A geared arm in a small gripper turns on this fixed post. Heights are from the top of the plate that carries it.

- Below: the plate has a reamed 4.2 mm hole, straight for 1.95 mm from the top. An M3 × 16 countersunk screw comes up through it, holds the post and continues above it. It is tightened to 0.4 N m.
- Above: the arm is 2.5 mm thick, has a 4.2 mm hole and must run with its underside at 3.6 mm. A washer and lock nut on the same screw set its end play and must not touch the post.
- Side load from the arm: up to 255 N.
- The post must stand square and must not rock.
- 1,000 a year.

The post must locate in the plate, clamp and guide the arm on one axis. I turn it from free-cutting steel bar, with spigot, thread and journal in one chucking, and blacken it.

A 4.15 mm spigot, 1.2 mm long, locates it in the plate. The 3.6 mm collar sets the arm's height. Its 9 mm diameter resists rocking: the screw clamps with about 0.4 / (0.2 × 0.003) = 670 N, which at 4.5 mm radius holds 3.0 N m. The arm's 255 N acts 4.75 mm up and asks for 1.2 N m.

The journal is 4.15 mm in diameter and 2.3 mm high, 0.2 mm less than the arm, so the washer bears on the arm.

The M3 thread runs through journal and collar, 5.9 mm in all. The spigot is bored clear to 3.2 mm and countersunk to 3.5 mm, so the thread starts beyond the screw's head and run-out.

CAD program (FreeCAD, mm):

```python
"""Idler post. Its spigot stands in the base plate, and its M3 thread takes the idler screw, which clamps it there. It lies with the spigot upward."""

import FreeCAD as App
import Part
from FreeCAD import Vector

PLAY = 0.1  # at each face that slides
M3 = 3
PIVOT_D = 4.2  # reamed, for the journals of the posts
CLEAR_D = 3.2  # ISO 273 fine, M3
BASE_T = 3
SERVO_DOWN = 26.7
EAR_T = 2.5
WIDE_SPACER = (4.3, 10, 3.5)
STANDOFF_L = 7
EYELET_FLANGE = 0.8
JOURNAL_D = PIVOT_D - 0.05
LEAD_L, LEAD_R = 0.3, 0.08  # lead-in of each journal
IDLER_POST_D, IDLER_SPIGOT, IDLER_JOURNAL = 9, 1.2, 2.3
IDLER_MOUTH_D = 3.5  # the spigot is countersunk and bored clear, for the head and the thread run-out of an ISO 7046 screw
EAR_Z = SERVO_DOWN
STANDOFF_Z = EAR_Z + EAR_T + EYELET_FLANGE
BASE_Z = STANDOFF_Z + STANDOFF_L
BASE_TOP = BASE_Z + BASE_T
ARM_Z = BASE_TOP + WIDE_SPACER[2] + PLAY  # gear arms and upper links
IDLER_POST = [(JOURNAL_D, IDLER_JOURNAL), (IDLER_POST_D, ARM_Z - BASE_TOP), (JOURNAL_D, IDLER_SPIGOT)]


def height(steps):
    return sum(length for _, length in steps)


def post_section(steps):
    """Half the section of a post that stands on z = 0, with a lead-in at each end."""
    corners = [(d / 2, height(steps[:k + end])) for k, (d, _) in enumerate(steps) for end in (0, 1)]
    (foot, _), (head, top) = corners[0], corners[-1]
    points = [(0, 0), (foot - LEAD_R, 0), (foot, LEAD_L), *corners[1:-1], (head, top - LEAD_L), (head - LEAD_R, top), (0, top), (0, 0)]
    return Part.Face(Part.makePolygon([Vector(x, 0, z) for x, z in points]))


section = post_section(IDLER_POST)
top = height(IDLER_POST)
mouth_r = IDLER_MOUTH_D / 2

post = section.revolve(Vector(0, 0, 0), Vector(0, 0, 1), 360)
post = post.cut(Part.makeCylinder(M3 / 2, top + 2, Vector(0, 0, -1)))
post = post.cut(Part.makeCylinder(CLEAR_D / 2, IDLER_SPIGOT + 1, Vector(0, 0, top - IDLER_SPIGOT)))
post = post.cut(Part.makeCone(0, mouth_r, mouth_r, Vector(0, 0, top - mouth_r)))  # 90 degree countersink

result = post.removeSplitter()
Part.show(result)
```
